This is the upper half of a humanoid robot's shin, which holds the knee servo. Heights are from the ankle axis, y points to the rear.

- Lower half: ends at z = 122, about 57 × 66 mm outside, with a 4 mm wall and an open hollow. The two are joined for good.
- Knee servo's frame: underside at z = 195.5, plate 32.2 mm across by 59.2 fore and aft. Its four holes for 2.9 mm tapping screws lie at ±11.6 across and ±25.1 fore and aft. Above the plate it is 43.9 mm wide, or 46.9 over the heads of its side screws, and the servo in it is 40.2 fore and aft.
- Knee axis: z = 254. The thigh's flat underside is 35 mm from it, and the thigh, 72 mm deep with its front and rear edges chamfered by 5 mm, folds to the rear by 90°.
- Knee torque: 10.4 N m at stall.
- The ankle servo's lead enters from the side and runs down inside.
- Four pieces a year.

Knee torque enters through the frame's screws: 10.4 N m over 50.2 mm is 207 N a pair, or 104 N a screw. The shelf under the frame is therefore 4 mm in the middle but 13 mm deep under the screws, so that a 13 mm screw gets 11 mm of thread.

The piece is printed in ABS, standing on its knee end, with 4 mm walls, which thin to some 2 mm at the pocket's front corners. Two faces hang in the air and need support: the shelf's seat, which spans over 60 mm, and the 2.6 mm step inside at the spigot's root. The support comes out through the pocket, the windows and the open spigot. A spigot 10 mm long with a 2.4 mm wall enters the lower half with 0.2 mm of slip and is glued.

At full bend the thigh's underside stands at y = 35, while the shin's rear edge would reach 36. A bevel from y = 30 at the top takes that corner off, and clears the thigh's chamfered edge by 1 mm. The pocket ends at y = 29.9, so the wall behind it tapers to an edge at the top; that edge carries no load, and is trimmed after printing. A tapering window in each side, 67 mm high, lets the lead in and lightens the shell. The frame drops into a stepped pocket with chamfered mouths.

The model, in build123d:

```python
"""Shin upper."""

import math
from collections import namedtuple
from build123d import *

SHIN = 254
PLAY = 0.3  # round servo cases and between printed pieces that move
SLIP = 0.2  # lips and spigots
LEAD_IN = 0.6  # at the mouths of pockets
PILOT = {2.2: 1.7, 2.9: 2.3}
SHEET, BEND_R = 1.9, 2
Bus = namedtuple("Bus", "name width nose tail half face horn circle thread rows end reach band sheet bend", defaults=(SHEET, BEND_R))
LEG = Bus("Leg", 40.2, 13, 52.1, 20, 26, 28, 22, 2.5, (8, 30), 11, 35, 28)
LUG_INSET = 2.8
STAND = 9.2  # web to the lug screws
WING = 5
WING_EDGE = 4.5
LEG_WALL, PAD = 4, 13
SHIN_ROWS = [(35, -25, 25, -27, 27, 2.4), (80, -27, 27, -29, 30, 2.4), (130, -29, 29, -32, 35, 2.4), (185, -32, 32, -35, 38, 2.5), (228, -34, 34, -36, 36, 2.6)]  # z, x0, x1, y0, y1, fullness
SHIN_SEAM, SPIGOT, SPIGOT_WALL = 122, 10, 2.4
SHIN_WINDOW = [(-17, 201), (19, 201), (12, 134), (-8, 134)]
CUT = Mode.SUBTRACT
FAR = 300


def both(half):
    return -half, half


def corners(x, y):
    return [(i * x, j * y) for i in (-1, 1) for j in (-1, 1)]


def block(xs, ys, zs, mode=Mode.ADD):
    with Locations(Pos(sum(xs) / 2, sum(ys) / 2, sum(zs) / 2)):
        Box(*(abs(b - a) for a, b in (xs, ys, zs)), mode=mode)


def rounds(places, d, z0, z1, mode=Mode.ADD):
    """A cylinder from z0 to z1 at each place."""
    with Locations(*[p * Pos(0, 0, (z0 + z1) / 2) for p in places]):
        Cylinder(d / 2, abs(z1 - z0), mode=mode)


def holes(places, d, z0, z1):
    rounds(places, d, z0, z1, CUT)


def mouth(xs, ys, z, way=1):
    """Chamfers the mouth, at height z, of a square pocket that opens that way."""
    with Locations(Pos(sum(xs) / 2, sum(ys) / 2, z - way * LEAD_IN) * Rot(90 - 90 * way, 0, 0)):
        add(extrude(outline(ring_of((xs[1] - xs[0]) / 2, (ys[1] - ys[0]) / 2)), amount=LEAD_IN, taper=-45, mode=Mode.PRIVATE), mode=CUT)


def pilots(places, d, length):
    holes(places, PILOT[d], -length - 1, 0)


def outline(points, plane=Plane.XY):
    """A polygon on the plane; a third number rounds that corner."""
    with BuildSketch(plane) as sketch:
        turn = sum(a[0] * b[1] - b[0] * a[1] for a, b in zip(points, [*points[1:], points[0]]))
        Polygon(*[p[:2] for p in points[::1 if turn > 0 else -1]], align=None)
        for x, y, radius in (p for p in points if len(p) > 2):
            fillet(sketch.vertices().sort_by_distance((x, y, 0))[0], radius)
    return sketch.sketch


def even(rows, count):
    """Rows at even steps along curves that pass through the given ones without overshoot."""
    steps = [math.hypot(b[0] - a[0], max(abs(v - u) for u, v in zip(a[1:5], b[1:5]))) for a, b in zip(rows, rows[1:])]
    rates = [[(v - u) / h for u, v in zip(a, b)] for a, b, h in zip(rows, rows[1:], steps)]
    slopes = [rates[0], *([2 * p * q / (p + q) if p * q > 0 else 0 for p, q in zip(a, b)] for a, b in zip(rates, rates[1:])), rates[-1]]
    out = []
    for i in range(count):
        s, k = i * sum(steps) / (count - 1), 0
        while k < len(steps) - 1 and s > steps[k]:
            s, k = s - steps[k], k + 1
        t, h = s / steps[k], steps[k]
        out.append([(1 + 2 * t) * (1 - t) ** 2 * a + t * (1 - t) ** 2 * h * p + t * t * (3 - 2 * t) * b + t * t * (t - 1) * h * q for a, b, p, q in zip(rows[k], rows[k + 1], slopes[k], slopes[k + 1])])
    return out


def section(z, x0, x1, y0, y1, fullness, relief=None):
    """A closed curve at height z: fullness 2 is an ellipse, 4 nearly square. relief(x, z) raises its front."""
    count, points = 56 if relief else 24, []
    for k in range(count):
        turn = 2 * math.pi * k / count
        turn += 0.6 * math.sin(turn) if relief else 0
        u, v = -math.sin(turn), math.cos(turn)
        r = (abs(u) ** fullness + abs(v) ** fullness) ** (-1 / fullness)
        x, y = (x0 + x1 + (x1 - x0) * r * u) / 2, (y0 + y1 + (y1 - y0) * r * v) / 2
        points.append(Vector(x, y - (relief(x, z) * min(-2 * v, 1) if relief and v < 0 else 0), z))
    return Wire([Edge.make_spline(points, periodic=True, parameters=list(range(count + 1)))])


def lofted(rows, wall=0, span=None, count=12, relief=None):
    """The solid through the rows; with a wall, the room inside it; span keeps what lies between two heights."""
    solid = Solid.make_loft([section(z, x0 + wall, x1 - wall, y0 + wall, y1 - wall, n, relief) for z, x0, x1, y0, y1, n in even(rows, count)])
    return (solid & slab(*span)).solids()[0] if span else solid


def slab(z0, z1):
    return Solid.make_box(2 * FAR, 2 * FAR, z1 - z0, Plane((-FAR, -FAR, z0)))


def wing_half(s):
    """Half the width and half the length of a base frame's wings."""
    return s.half - BEND_R - SHEET, s.width / 2 + WING + WING_EDGE


def wing_screws(s):
    return [Pos(x, y, SHEET) for x, y in corners(wing_half(s)[0] - WING_EDGE, s.width / 2 + WING)]


def ring_of(x, y):
    return [(-x, -y), (x, -y), (x, y), (-x, y)]


def tail_drop(s):
    """From a servo's axis to the underside of its base frame."""
    return s.tail - LUG_INSET + STAND


def cut_base_pocket(s, place, high):
    """Room for a servo on its base frame, high up to the shell's end, with pilots for the wings' screws."""
    wide, long = wing_half(s)
    with Locations(place):
        for xs, ys in ((both(s.half + SHEET + 2.5), both(s.width / 2 + PLAY)), (both(wide + PLAY), both(long + PLAY))):
            block(xs, ys, (0, high + 1), CUT)
            mouth(xs, ys, high)
        pilots(wing_screws(s), 2.9, 13)


SHIN_SEAT = Pos(0, 0, SHIN - tail_drop(LEG))

top, shelf = SHIN_ROWS[-1][0], SHIN_SEAT.position.Z
bevel = [(30, top), (45, top), (45, top - 20)]  # clears the thigh at full bend
with BuildPart() as shin:
    add(lofted(SHIN_ROWS, span=(SHIN_SEAM, FAR)))
    add(lofted(SHIN_ROWS, LEG_WALL + SLIP, (SHIN_SEAM - SPIGOT, SHIN_SEAM + 1)))
    add(lofted(SHIN_ROWS, LEG_WALL + SLIP + SPIGOT_WALL, (0, SHIN_SEAM + 5)), mode=CUT)
    with BuildPart(mode=CUT):  # the hollow, less a bridge for the servo's frame
        add(lofted(SHIN_ROWS, LEG_WALL, (SHIN_SEAM + 4, top - LEG_WALL)))
        block(both(wing_half(LEG)[0]), both(FAR), (shelf - LEG_WALL, shelf), CUT)
        for y in both(LEG.width / 2 + 21):
            block(both(wing_half(LEG)[0]), (y - 20, y + 20), (shelf - PAD, shelf), CUT)
        block(both(FAR), (27, FAR), (top - 14, top), CUT)
    cut_base_pocket(LEG, SHIN_SEAT, top - shelf)
    for side in (1, -1):
        extrude(outline(SHIN_WINDOW, Plane.YZ.offset(side * LEG.half)), amount=side * 20, mode=CUT)
    extrude(outline(bevel, Plane.YZ), amount=FAR, both=True, mode=CUT)

result = shin.part
```
